- One of two parallel links that carry a gripper's fingertip; 2,000 a year.
- Datum: root pin axis; y along the link, x away from the opposite finger, z across.
- Root: Ø5 pin in two flanged bushes (Ø7 seat, 1 mm flange), between faces 27.25 apart. Fingertip: Ø5 pin at y 80, its carrier 14.4 wide between two more such bushes.
- On the -x side: a floating touch pad, y 8.5 to 57, 19 wide, moving 2 mm until its rim meets x 0.7. Four Ø4.3 posts at y 15 and 50.5, z ±5, have Ø6 screw heads behind that stop at x 1.7.
- Under the pad: a switch 8.3 × 5.3 at y 33, base at x 2. Its cable leaves to +x at y 21.5, z 6 or -6, through a grommet for a Ø4.5 hole.
- On +x: a Ø6 tension spring passes the root and hooks on a Ø3 pressed pin at y 45.
- Loads: 0.9 kN tension; 100 N sideways at y 111.

The pad, its switch and the spring all have to live in one slim link, so little metal is left. I mill it from 7075-T6 and anodise it. Both end bores are cut in one clamping, which holds the 80 mm that keeps the fingertip parallel.

The link is 25 mm wide and 6.2 mm thick. The pad's pocket leaves a 2.5 mm floor between 2.7 mm side walls. The sideways load bends this section at the first posts with about 24 MPa, even if the link carries it alone. The switch sits deeper, over 1.2 mm.

At the fingertip a 16.6 mm fork leaves two 4.2 mm ears. Tension gives them 900 / 45 = 20 MPa beside the bores. The root hub is only Ø10, with 1.5 mm round the bushes, and is cut away in the middle so that the spring can pass.

A small island in the pocket makes the hole for the spring's pin 5.2 mm deep.

CAD program (FreeCAD, mm):

```python
"""Inner link."""

import math

import FreeCAD as App
import Part
from FreeCAD import Vector

LEAD_IN = 0.3
TOOL_R, SMALL_R = 3.2, 1.6  # inside corners of the milled rooms
LINK_L, LINK_W, EYE_R, BLEND_R, LINK_CHAMFER = 80, 25, 6.2, 4.5, 0.5
BUSH_D = 7
FORK_W = 16.6
INNER_FORK_Y = 66.5
FORK_R = 2.1  # the forks' corners are round
INNER_HUB_R, INNER_FACE, INNER_BACK = 5, -3, 3.2
SAFETY_W = 19
SAFETY_Y0 = 8.5
SAFETY_Y1 = 57
SAFETY_FLOOR = 0.7
SAFETY_SEAT = 1.7
SAFETY_POSTS = [(y, z) for y in (15, 50.5) for z in (-5, 5)]
SAFETY_GAP, GATE_GAP = 0.3, 0.9  # round the pad in its pocket; wider at the root end, where its gate leaves a vestige
SWITCH_Y = 33
SWITCH_FLOOR = 2
SWITCH_L = 8.3
SWITCH_W = 5.3
SWITCH_LEAD_Y, SWITCH_LEAD_Z, GROMMET_D = 21.5, 6, 4.5
ANCHOR_Y = 45
ANCHOR_D = 3
ANCHOR_BOSS = -2
SPRING_WAY_W, SPRING_WAY_X, SPRING_WAY_Y = 7, 2.6, 11  # where that spring passes the link's hub


def blend(x, y, r, way):
    """The arc between an eye of radius r at y and the bar's side at x: its points on the eye, midway and on the bar."""
    eye = Vector(0, y, 0)
    reach = math.sqrt((r + BLEND_R) ** 2 - (abs(x) + BLEND_R) ** 2)
    centre = Vector(x + math.copysign(BLEND_R, x), y + way * reach, 0)
    on_eye = eye + (centre - eye) * (r / (r + BLEND_R))
    on_bar = Vector(x, centre.y, 0)
    between = (on_eye - centre) + (on_bar - centre)
    return on_eye, centre + between * (BLEND_R / between.Length), on_bar


def turned(*profile):
    """A solid of revolution about z from (diameter, height) corners."""
    points = [Vector(d / 2, 0, z) for d, z in profile]
    return Part.Face(Part.makePolygon(points + points[:1])).revolve(Vector(0, 0, 0), Vector(0, 0, 1), 360)


def bore(origin, way, *steps):
    """A stepped hole down from a face whose outward normal is way: (diameter, depth) corners from its mouth to its end."""
    hole = turned((0, 0), *[(d, -z) for d, z in steps], (0, -steps[-1][1]))
    hole.Placement = App.Placement(origin, App.Rotation(Vector(0, 0, 1), way))
    return hole


def plain(d, depth):
    return (d, 0), (d, depth)


def seat(d, depth, through=False):
    """A reamed hole with its lead-in."""
    mouth = (d + 2 * LEAD_IN, 0), (d, LEAD_IN)
    return (*mouth, (d, depth - LEAD_IN), (d + 2 * LEAD_IN, depth)) if through else (*mouth, (d, depth))


def room(x0, x1, y0, y1, width, r):
    """A milled room, centred on z = 0, its corners along x rounded."""
    box = Part.makeBox(x1 - x0, y1 - y0, width, Vector(x0, y0, -width / 2))
    return box.makeFillet(r, [e for e in box.Edges if abs(e.Vertexes[0].X - e.Vertexes[1].X) > 1e-6])


def fork(y):
    """The gap between a link's ears, from y to its end."""
    return room(-LINK_W, LINK_W, y, y + 30, FORK_W, FORK_R)


hub_back = blend(INNER_BACK, 0, INNER_HUB_R, 1)
eye_back = blend(INNER_BACK, LINK_L, EYE_R, -1)
eye_face = blend(INNER_FACE, LINK_L, EYE_R, -1)
hub_face = blend(INNER_FACE, 0, INNER_HUB_R, 1)
bar = Part.Wire([curve.toShape() for curve in (
    Part.Arc(hub_face[0], Vector(0, -INNER_HUB_R, 0), hub_back[0]),
    Part.Arc(*hub_back),
    Part.LineSegment(hub_back[2], eye_back[2]),
    Part.Arc(*reversed(eye_back)),
    Part.Arc(eye_back[0], Vector(0, LINK_L + EYE_R, 0), eye_face[0]),
    Part.Arc(*eye_face),
    Part.LineSegment(eye_face[2], hub_face[2]),
    Part.Arc(*reversed(hub_face)),
)])
bar.translate(Vector(0, 0, -LINK_W / 2))
link = Part.Face(bar).extrude(Vector(0, 0, LINK_W))
link = link.makeChamfer(LINK_CHAMFER, [e for e in link.Edges if abs(abs(e.CenterOfMass.z) - LINK_W / 2) < 1e-5])
link = link.cut(fork(INNER_FORK_Y))

pocket = room(-INNER_HUB_R, SAFETY_FLOOR, SAFETY_Y0 - GATE_GAP, SAFETY_Y1 + SAFETY_GAP, SAFETY_W + 2 * SAFETY_GAP, TOOL_R)
boss = Part.makeCylinder(ANCHOR_D, SAFETY_FLOOR - ANCHOR_BOSS, Vector(ANCHOR_BOSS, ANCHOR_Y, 0), Vector(1, 0, 0))
link = link.cut(pocket.cut(boss))

switch_l = SWITCH_L + 2.7
link = link.cut(room(SAFETY_FLOOR, SWITCH_FLOOR, SWITCH_Y - switch_l / 2, SWITCH_Y + switch_l / 2, SWITCH_W + 0.2, SMALL_R))
link = link.cut(room(SPRING_WAY_X, SPRING_WAY_X + INNER_HUB_R, -SPRING_WAY_Y, SPRING_WAY_Y, SPRING_WAY_W, TOOL_R))

for y in (0, LINK_L):
    link = link.cut(bore(Vector(0, y, LINK_W / 2), Vector(0, 0, 1), *seat(BUSH_D, LINK_W, through=True)))
for y, z in SAFETY_POSTS:
    link = link.cut(bore(
        Vector(INNER_BACK, y, z), Vector(1, 0, 0),
        *plain(6.5, INNER_BACK - SAFETY_SEAT), (4.5, INNER_BACK - SAFETY_SEAT), (4.5, INNER_BACK - SAFETY_FLOOR),
    ))
for z in (-SWITCH_LEAD_Z, SWITCH_LEAD_Z):
    link = link.cut(bore(Vector(INNER_BACK, SWITCH_LEAD_Y, z), Vector(1, 0, 0), *plain(GROMMET_D, INNER_BACK - SAFETY_FLOOR)))
link = link.cut(bore(Vector(INNER_BACK, ANCHOR_Y, 0), Vector(1, 0, 0), *seat(ANCHOR_D, INNER_BACK - ANCHOR_BOSS)))

result = link.removeSplitter()
Part.show(result)
```
